Four small motors hang under a deck on a robot arm's carriage and drive a surgical instrument. This part encloses them. Datum: instrument axis and the deck's underside; x forward.

- Motors: 13 mm across, 44 mm long, centred at (11.8, ±7.1) and (-0.7, ±13.7). It goes on from below, over motors and leads.
- A 12 mm sleeve passes down the axis. A hand-tightened nut, 19 mm across, draws it against this part's lower face, 54 mm below the deck.
- Two M3 screws come down through the deck at (24, ±13).
- Leads enter from a socket behind, within 7 mm of the middle and 8 mm of the deck.
- The carriage's dock has its face at x = -12.35.
- The outside continues a cover above: x from -12 to 30, about 63 mm wide.
- It lies under a sterile drape, so no sharp edges.
- 60 a year.

The shape is a smooth tapering cup with posts inside, and 60 a year don't pay for a mould. I print it in PA12 and paint it.

The walls are 2 mm measured level, since only the nut loads the part. Square through the slope at the front of the nose that is about 1.5 mm, which PA12 still prints well. Where the nut bears, the floor is 3 mm. The floor's inner face is 51 mm down, which leaves 7 mm free under the motors. Their leads need none of it: they enter at the motors' sides, 30 to 33 mm down.

From the cover's outline at the top the body narrows to 25 × 34 mm at the nose, following the motors' ends, so the drape slides over it. The rear stays flat, 0.35 mm clear of the dock. The drape also lies over the outer edge of the nose's lower face. Left plain, that edge would be sharp, about 110° at the rear, so I round it by 1 mm. The flat face still reaches about 10.3 mm behind the axis, and the nut only 9.5 mm.

The sleeve's hole is 12.6 mm, and opens inside by 0.8 mm to catch the sleeve as it comes down.

Two posts take threaded inserts for the M3 screws. They grow as cones out of the front wall and need no separate ribs. A notch in the rear wall, 14 mm wide and 8.2 mm deep, slides up past the leads.

The part in CadQuery (millimetres):

```python
"""Drive housing."""

import math
import cadquery as cq

DOCK_X = (-18.7, -12.35)
CORD_SOCKET = (6, 18, 8)
DRIVE_ROWS = [(-54, -11, 14, 17, 9.5), (-49, -12, 18.5, 20.5, 10), (-32, -12, 26, 27, 11), (-7, -12, 30, 31, 11), (44, -12, 30, 34, 9)]  # z, rear, front, half width, corner radius
TOOL_WALL, NOSE_FLOOR = 2, 3
PACK_SCREWS = [(24, 13), (24, -13)]
SLEEVE = 12  # the sleeve's diameter


def evened(rows, count=18):
    """Rows at even steps, on curves that pass through the given ones and never overshoot them."""
    steps = [math.hypot(b[0] - a[0], max(abs(v - u) for u, v in zip(a[1:], b[1:]))) for a, b in zip(rows, rows[1:])]
    rates = [[(v - u) / h for u, v in zip(a, b)] for a, b, h in zip(rows, rows[1:], steps)]
    slopes = [rates[0], *([2 * p * q / (p + q) if p * q > 0 else 0 for p, q in zip(a, b)] for a, b in zip(rates, rates[1:])), rates[-1]]
    for i in range(count):
        s, k = i * sum(steps) / (count - 1), 0
        while k < len(steps) - 1 and s > steps[k]:
            s, k = s - steps[k], k + 1
        t, h = s / steps[k], steps[k]
        yield [(1 + 2 * t) * (1 - t) ** 2 * a + t * (1 - t) ** 2 * h * p + t * t * (3 - 2 * t) * b + t * t * (t - 1) * h * q for a, b, p, q in zip(rows[k], rows[k + 1], slopes[k], slopes[k + 1])]


def drive_section(row, less=0):
    z, rear, front, half, r = row
    rear, front, half, r = rear + less, front - less, half - less, max(r - less, 1)
    return (
        cq.Workplane("XY", origin=(0, 0, z))
        .moveTo(rear + r, -half)
        .lineTo(front - r, -half)
        .tangentArcPoint((front, r - half), relative=False)
        .lineTo(front, half - r)
        .tangentArcPoint((front - r, half), relative=False)
        .lineTo(rear + r, half)
        .tangentArcPoint((rear, half - r), relative=False)
        .lineTo(rear, r - half)
        .tangentArcPoint((rear + r, -half), relative=False)
        .close()
        .val()
    )


def storey(low, high, less=0):
    """What lies between two heights of the smooth body that runs on from this housing into the cover above."""
    body = cq.Solid.makeLoft([drive_section(row, less) for row in evened(DRIVE_ROWS, 12)])
    slab = cq.Workplane("XY", origin=(0, 0, low)).rect(200, 200).extrude(high - low)
    return cq.Workplane(obj=body).intersect(slab)


def turned(section):
    """A solid turned about the z axis from points (radius, z)."""
    return cq.Workplane("XZ").polyline(section).close().revolve(360, (0, 0), (0, 1))


low = DRIVE_ROWS[0][0]
floor = low + NOSE_FLOOR

part = storey(low, 0).cut(storey(floor, 1, TOOL_WALL))

# screw posts
post_room = storey(-23, 1, 0.8)
for x, y in PACK_SCREWS:
    post = cq.Solid.makeCone(2, 5.5, 22, cq.Vector(x + 1, y, -22), cq.Vector(0, 0, 1))
    part = part.union(cq.Workplane(obj=post).intersect(post_room))

# blind screw holes with a drill point
d, depth = 4, 7
drill = turned([(0, 0), (d / 2, 0), (d / 2, -depth), (0, -depth - 0.182 * d)])
for x, y in PACK_SCREWS:
    part = part.cut(drill.translate((x, y, 0)))

# cord socket
socket_depth = CORD_SOCKET[2] + 0.2
part = part.cut(
    cq.Workplane("XY", origin=(DOCK_X[1], -7, -socket_depth))
    .box(-4 - DOCK_X[1], 14, socket_depth, centered=False)
)

part = part.faces("<Z").edges().fillet(1)  # the drape lies over the nose's lower edge

# The sleeve is led through the nose, and takes its nut below.
r = SLEEVE / 2 + 0.3
part = part.cut(turned([(0, low), (r, low), (r, floor - 1.5), (r + 0.8, floor), (0, floor)]))

result = part
```
